Job: hold one end of the small axle at the tip of a robot's track arm. The axle has an off-centre journal; turning it tensions the belt, after which it must be locked.

Datum is the inner face of the side plate your part is fixed to. The journal is 15.92 mm across; its end stands 5.5 mm from the plate and its shoulder 9.2 mm. The plate offers four M3 screws on a 20 mm square, and the journal's axis lies 1.5 mm above the middle of that square. An M4 screw comes through the axle along the journal's axis and must pull the axle tight against your part.

The wheel turns close by: its hub begins 10 mm from the plate, and its rim is 112 mm across inside. Up to 300 N acts across the journal. Grit and damp. Eight a year.

The lock screw needs a thread and the journal a seat, both on one axis, so a single thick disc serves. It is milled from 6061, 40 mm across and 9 mm thick, which leaves 1 mm to the turning hub and 0.2 mm to the axle's shoulder.

The seat is bored 16 mm wide and 3.5 mm deep. Its floor, 5.5 mm thick, meets the journal's end and carries the M4 thread right through. Tightening the screw clamps the axle on that floor at whatever angle the belt's tension has set.

A 0.4 mm chamfer at the seat's mouth leaves 3.1 mm of its depth to bear, so the 300 N spreads over 16 × 3.1 mm, or 6.0 MPa. The four M3 threads are set 1.5 mm off the disc's centre, to match the plate. The nearest is centred 13.1 mm from the journal's axis, so 3.6 mm of metal stays between thread and seat.

CAD program (CadQuery, mm):

```python
"""Tip stub."""

import cadquery as cq

LEAD_IN = 0.4
TAKE_UP = 1.5  # from the journal's axis down to the middle of the four M3 screws
TIP_SCREWS = 20
STUB_D = 40
STUB_THICK = 9
TIP_JOURNAL = 16
TIP_JOURNAL_LENGTH = 3.5

result = (
    cq.Workplane("XY")
    .circle(STUB_D / 2)
    .extrude(STUB_THICK)
    .faces(">Z")
    .workplane()
    .hole(TIP_JOURNAL, TIP_JOURNAL_LENGTH)
    .faces("<Z or >Z")
    .edges()
    .chamfer(LEAD_IN)
    .faces(">Z")
    .workplane()
    .hole(4)
    .faces(">Z")
    .workplane()
    .center(0, -TAKE_UP)
    .rarray(TIP_SCREWS, TIP_SCREWS, 2, 2)
    .hole(3)
)
```
